Design the main spindle of a small wood lathe. All positions run from the nose face.

At the nose, faceplates and chucks screw on a 1 inch x 8 TPI thread, 22 long, and seat against a shoulder; centres fit a Morse taper 2 socket and are knocked out by a rod from behind. Bearings 6005 (25 bore, 12 wide) sit at 55 to 67 and 157 to 169. The front one takes 1,000 N of thrust from the work; the rear one must slide when end play is set. A pulley with a 25 bore goes on between them and is held by an M6 set screw at 94. Behind the rear bearing come an 11 long sleeve and a handwheel, threaded M24 x 1.5 left-hand, from 180.

A catch puts 250 N sideways on the work, 100 in front of the nose. Top speed is 3,870 rpm. Stuck chucks must come off with a bar. Quantity: 3,000 a year.

Bearing fits and a true taper matter most, so the spindle is turned from C45, with the seats and socket ground, then blackened. It is 208 mm long.

The front seat is 25.005 mm, a press fit against a 31 mm shoulder that carries the thrust. The rear seat is 24.99 mm, so its bearing slides. Between them the shaft drops to 24.96 mm, which lets the pulley pass. A 1 mm deep flat under the set screw carries the torque and keeps the burr off the diameter.

The weakest section is the relief behind the nose thread: 21.4 mm outside and about 17 mm inside. The catch bends it with 30 N·m, giving about 50 MPa, which C45 takes easily.

Behind the taper the bore is 14.5 mm to clear a tang, then 10 mm right through for the knock-out rod. The 42 mm collar has an 8 mm hole for the bar.

The part in CadQuery (millimetres):

```python
"""Spindle."""

import cadquery as cq

head_x = 658
nose_boss, tail_boss = -62, 54
bearing_w = 12
front_d, rear_d = 25.005, 24.99  # k5 and g6: the rear inner ring slides to set the end play, and the pulley passes its seat
front_bearing, rear_bearing = nose_boss + 1, tail_boss - 1 - bearing_w
nose_x, spindle_len = 542, 208
nose_d = 25.4
nose_len = 22
morse_d, morse_taper, morse_depth = 17.78, 0.04995, 65  # Morse taper 2
morse_end = morse_d - morse_taper * morse_depth
tang_room = (14.5, 80)  # takes the tang of a DIN 228 B shank
spindle_bore, slip_d = 10, 24.96
front_seat, rear_seat = (head_x + x - nose_x for x in (front_bearing, rear_bearing))
tail_thread_d = 24
tail_thread_from = 179
nose_relief, tail_relief = (21.4, 5), (21.8, 3)
tommy_z, tommy_d, tommy_depth = 43, 8, 9  # hole for the tommy bar
spindle_front = [(21.4, 0), (nose_d, 2), (nose_d, nose_len), (34, nose_len), (34, 35), (40, 35), (42, 36), (42, 50)]
spindle_rear = [(40, 51), (31, 51), (31, front_seat), (front_d, front_seat), (front_d, front_seat + 14),
                (slip_d, front_seat + 15), (slip_d, rear_seat - 3), (rear_d, rear_seat - 2), (rear_d, rear_seat + bearing_w),
                (slip_d, rear_seat + bearing_w + 1), (slip_d, tail_thread_from - 1), (tail_thread_d, tail_thread_from),
                (tail_thread_d, spindle_len - 1.2), (21.6, spindle_len)]
pulley_x = 630
hub_len = 12
flat_depth, flat_len = 1, 12
flat_z = pulley_x + hub_len / 2 - nose_x


def turned(outline):
    """Revolves an outline of (diameter, z) about z."""
    points = [(0, outline[0][1]), *outline, (0, outline[-1][1])]
    return (
        cq.Workplane("XZ")
        .polyline([(d / 2, z) for d, z in points])
        .close()
        .revolve(360, (0, 0), (0, 1))
    )


def relief(size, outside, z):
    """A groove of (diameter, width) from z up."""
    d, w = size
    return cq.Workplane("XY", origin=(0, 0, z)).circle(outside / 2).circle(d / 2).extrude(w)


bore = turned([(morse_d, 0), (morse_end, morse_depth), (tang_room[0], morse_depth), tang_room,
               (spindle_bore, tang_room[1]), (spindle_bore, spindle_len)])
flat = cq.Workplane("XY", origin=(slip_d / 2, 0, flat_z)).box(2 * flat_depth, 20, flat_len)
tommy_hole = cq.Workplane("YZ", origin=(-21, 0, tommy_z)).circle(tommy_d / 2).extrude(tommy_depth)

spindle = (
    turned(spindle_front + spindle_rear)
    .cut(relief(nose_relief, 30, nose_len - nose_relief[1]))
    .cut(relief(tail_relief, 30, tail_thread_from))
    .cut(bore)
    .cut(flat)
    .cut(tommy_hole)
)

result = spindle
```
